A hexagonal robot plinth needs its sides closed, and two identical pieces share the job, three sides each. From the plinth's centre, six upright ribs end 405 mm out, one at the middle of each side, and they are 86 mm high at that end. The lower edge starts level with the ribs' feet, 6 mm above the floor. A deck lies 92 mm above that level, and a dark gap must stay open beneath it. The sides carry no part of the arm, only knocks from shoes and brooms. With two per plinth, 1,000 are made a year.

Three sides in one strip need two folds and leave only two corners of the plinth to weld; six separate plates would leave six. A single strip for all sides would close round the press brake's tool. Mild steel S235, 2 mm thick, is enough for knocks and welds to the ribs.

The inner faces lie on the rib ends at 405 mm, which puts the corners on a 470 mm radius. The strip is 88 mm high, so a 4 mm gap stays under the deck. Folds have a 2 mm inside radius.

Both ends are cut square and stop 0.1 mm short of the inner corner. Two bands therefore meet at their inner edges and open outward in a V, which takes the weld without any bevelling.

The model, in CadQuery:

```python
"""Plinth band. Three of the six sides, folded."""

import math
import cadquery as cq

PLINTH_R = 470
PLINTH_H = 104
DECK_T = 6
SHADOW_GAP = 4
BAND_T = 2
BAND_BEND = 2
SOLE_T = 6


def polar(r, angle):
    return r * math.cos(math.radians(angle)), r * math.sin(math.radians(angle))


BAND_H = PLINTH_H - DECK_T - SHADOW_GAP - SOLE_T
BAND_SHORT = BAND_T * math.tan(math.radians(30)) + 0.1

corners = [cq.Vector(*polar(PLINTH_R, a)) for a in (0, 60, 120, 180)]
inner = [cq.Vector(*polar(PLINTH_R - BAND_T / math.cos(math.radians(30)), a)) for a in (0, 60, 120, 180)]
for end, near in ((0, 1), (3, 2)):
    way = (corners[near] - corners[end]).normalized()
    corners[end], inner[end] = corners[end] + way * BAND_SHORT, inner[end] + way * 0.1

band = cq.Workplane("XY").polyline(corners + inner[::-1]).close().extrude(BAND_H)
# inside of the bends, then outside
band = band.edges("|Z and >>Y[-2]").fillet(BAND_BEND)
band = band.edges("|Z and >>Y[-1]").fillet(BAND_BEND + BAND_T)

result = band
```
